A portable magnetic drill feeds its cutter by gravity from this tank, which must hold at least 0.3 litre of cutting oil and show its level through slots in a cover. It lies in a pocket 138 mm long, 85 high and 45 deep, with 14 mm corner radii. With the outlet's centre as datum, 27 mm from one end of the pocket and 16.5 mm above its bottom, a rubber plug for a 10 mm hole joins the tank to the pocket's floor, and a push-in rubber cap with a 29 mm skirt closes the filler 35 mm further along, above a 34 mm wide notch in the housing, whose top is 74 mm above the datum. The machine is carried and knocked about on sites, and 1,500 tanks are needed a year.

A hollow, closed shape with one neck is a blow moulding. HDPE stands cutting oil and knocks, and left white it lets the level show.

The body is 128 x 82 x 42.6 mm, which drops into the pocket with 10 mm to spare in length and 2 to 3 mm in height and depth. With 2 mm walls the inside is 124 x 78 x 38.6 mm, 0.37 litre before rounding and about 0.35 after it.

The corners are rounded 18 mm, and the edges 9 mm, because the plastic thins where it stretches furthest. One corner may still come out at about 0.4 mm. The pressure is only a few millibars and the cover shields it, but first samples should be cut open.

The neck lies on the mould's parting plane, where the tube of plastic enters. It is 32 mm outside, so it passes the notch, and 28 mm inside, so it squeezes the cap's skirt. It ends 8.5 mm above the housing.

The 10 mm outlet is drilled afterwards in the flat wall, low down, so all but about 0.04 litre runs out.

The model, in CadQuery:

```python
"""Tank. Origin in its middle, z up, +y towards the pocket's floor; the outlet's centre is at (-45, 21.3, -25.5).

TANK_AT (x, y, z) and OUTLET (x, z) are places in the housing's own coordinates; only their difference counts here.
"""

import cadquery as cq

TANK_AT, TANK_L, TANK_W, TANK_H, TANK_WALL = (103, -25.5, 194.5), 128, 42.6, 82, 2
NECK_X, NECK_D, NECK_TOP = -10, 32, 57
OUTLET = (58, 169)
PORT_D = 10


def tank_skin(wall=0):
    body = (
        cq.Workplane("XZ")
        .sketch()
        .rect(TANK_L - 2 * wall, TANK_H - 2 * wall)
        .vertices()
        .fillet(18 - wall)
        .finalize()
        .extrude(TANK_W / 2 - wall, both=True, taper=1)
        .faces("|Y")
        .edges()
        .fillet(9 - wall)
    )
    neck_r = NECK_D / 2 - wall
    neck = (
        cq.Workplane("XZ", origin=(NECK_X, 0, 0))
        .polyline([
            (0, 0),
            (neck_r + 2, 0),
            (neck_r + 2, TANK_H / 2 - 1 - wall / 2),
            (neck_r, TANK_H / 2 + 3 - wall / 4),
            (neck_r, NECK_TOP),
            (0, NECK_TOP),
        ])
        .close()
        .revolve(360, (0, 0, 0), (0, 1, 0))
    )
    return body.union(neck)


TANK_HOLE = (OUTLET[0] - TANK_AT[0], TANK_W / 2, OUTLET[1] - TANK_AT[2])

port = cq.Workplane("XZ", origin=TANK_HOLE).circle(PORT_D / 2).extrude(3)

result = tank_skin().cut(tank_skin(TANK_WALL)).cut(port)
```
